The barrel carries all the lenses of a microscope objective and slides back 2 mm if the tip is hit. Heights are from its rear end.

- Brass housing: honed 27.00 mm bore up to 41.4; 0.01 mm play. A step stops the barrel's rear end with 50 N. A stop ring with a 26.1 mm hole meets it at 43.
- Lens cells: 19.996 mm, stacked from 3.5 to 47.4 and centred by the barrel. The front one has an 18.5 mm neck passing forward.
- Retaining ring behind them: M24 x 0.5, from 0.5 to 3.5.
- Nose cap: M23 x 0.5, from 48.2 to 51.2, with room for a 0.8 mm sealant ring ahead of the thread.
- Guide screw: M1.6 x 2.5, 3 mm head seated at radius 13.2, height 34.5.
- One cell, only 19.8 mm across, is nudged by 1.8 mm pins at 24, at 60, 180 and 300 degrees from the screw.
- 3,000 a year.

Two fits matter: the outside in the housing, and the cells inside. Both are cut in one chucking so that they share an axis. Brass matches the housing's expansion.

The barrel touches the housing on two lands only, 4.5 mm long at the rear and 11 mm at the front, lapped to 26.99 mm. Between them the outside drops to 21.8 mm, leaving a 0.9 mm wall. The front land ends in a shoulder at 43, where the nose steps down to 25.8 mm to pass the stop ring.

The 20 mm bore is honed and ends in an undercut at a ledge at 47.4. The ledge's 18.8 mm hole clears the front cell's neck by 0.15 mm. A 0.5 mm long chamfer leads the cells in.

The guide screw sits on a 3.2 mm spot face in the thick front land. The three 2 mm holes fall in the waist, clear of the sliding faces. The nose is chromed, the fits masked.

CAD program (build123d, mm):

```python
"""Inner barrel, its rear end at z = 0. Names that end in _Z are heights from a point BARREL_Z behind that end."""

from build123d import *

MOUNT_L = 5
TIP_Z = MOUNT_L + 59.7
SLIDE_PLAY = 0.01
CLEAR = 0.2
UNDERCUT_L = 0.6  # where a honed bore ends
RELIEF_L = 1.1
LEAD_IN = 0.35
SPARE_THREAD = 0.5  # beyond the retaining ring as it sits
SLEEVE_D = 33.5
GUIDE_D = 27
NOSE_D, NOSE_Z, NOSE_CHAMFER, JOINT_D = 25.8, 61, 0.55, 23
BARREL_Z, STOP_Z, BARREL_WAIST_D, CELL_D, CELL_LEAD_IN = 9, 52, 21.8, 20, 0.5
REAR_LAND_L, FRONT_LAND_L = 4.5, 11
LEDGE_Z, LEDGE_D = 56.4, 18.8  # the stack of cells bears on this ledge
CENTRING_D = 2
CENTRING_Z = 33
CENTRING_HOLES = 3
CENTRING_ANGLES = [(k + 0.5) * 360 / CENTRING_HOLES for k in range(CENTRING_HOLES)]
BARREL_L = NOSE_Z - BARREL_Z
CAP_L = 7.5
RING_THREAD = 24
RING_Z = 9.5
RING_L = 3
SCREW_D = 1.6
SCREW_Z, SCREW_SEAT_R, SPOT_D = 43.5, 13.2, 3.2


def turned(outside, inside):
    """The solid between two contours that run the same way along the axis."""
    with BuildPart() as piece:
        with BuildSketch(Plane.XZ):
            Polygon(*[(d / 2, z) for d, z in outside + inside[::-1]], align=None)
        revolve(axis=Axis.Z)
    return piece.part


def ring(d, bore, length, z=0):
    return turned([(d, z), (d, z + length)], [(bore, z), (bore, z + length)])


def relief(d, z, length=RELIEF_L):
    """The run-out groove of an inside thread or a honed bore, from z up."""
    return ring(d + CLEAR, d - 2, length, z)


def centring_places(z):
    return [Rot(Z=angle) * Pos(SLEEVE_D / 2, 0, z) * Rot(Y=90) for angle in CENTRING_ANGLES]


LAND_D, LAND_TO = GUIDE_D - SLIDE_PLAY, STOP_Z - BARREL_Z
RAMP_L = (LAND_D - BARREL_WAIST_D) / 2
RING_SHOULDER, LEDGE, CAP_SEAT = RING_Z + RING_L + SPARE_THREAD - BARREL_Z, LEDGE_Z - BARREL_Z, TIP_Z - CAP_L - BARREL_Z
RING_THREAD_L = RING_SHOULDER - RELIEF_L
BARREL_SLIDE = [
    (LAND_D - 2 * LEAD_IN, 0), (LAND_D, LEAD_IN), (LAND_D, REAR_LAND_L), (BARREL_WAIST_D, REAR_LAND_L + RAMP_L),
    (BARREL_WAIST_D, LAND_TO - FRONT_LAND_L - RAMP_L), (LAND_D, LAND_TO - FRONT_LAND_L), (LAND_D, LAND_TO)]
BARREL_NOSE = [(NOSE_D, LAND_TO), (NOSE_D, BARREL_L - NOSE_CHAMFER), (NOSE_D - 2 * NOSE_CHAMFER, BARREL_L)]
BARREL_BORE = [
    (RING_THREAD, 0), (RING_THREAD, RING_SHOULDER), (CELL_D + CELL_LEAD_IN, RING_SHOULDER), (CELL_D, RING_SHOULDER + CELL_LEAD_IN),
    (CELL_D, LEDGE), (LEDGE_D, LEDGE), (LEDGE_D, CAP_SEAT)]
BARREL_MOUTH = [(JOINT_D, CAP_SEAT), (JOINT_D, BARREL_L)]

with BuildPart() as barrel:
    add(turned(BARREL_SLIDE + BARREL_NOSE, BARREL_BORE + BARREL_MOUTH))
    add(relief(RING_THREAD, RING_THREAD_L), mode=Mode.SUBTRACT)
    add(relief(CELL_D, LEDGE - UNDERCUT_L, UNDERCUT_L), mode=Mode.SUBTRACT)
    add(relief(JOINT_D, CAP_SEAT), mode=Mode.SUBTRACT)
    with Locations(Plane.YZ.offset(GUIDE_D / 2)), Locations((0, SCREW_Z - BARREL_Z)):
        CounterBoreHole(SCREW_D / 2, SPOT_D / 2, GUIDE_D / 2 - SCREW_SEAT_R, depth=GUIDE_D / 2)
    with Locations(centring_places(CENTRING_Z - BARREL_Z)):
        Hole(CENTRING_D / 2, depth=SLEEVE_D / 2)

result = barrel.part
```
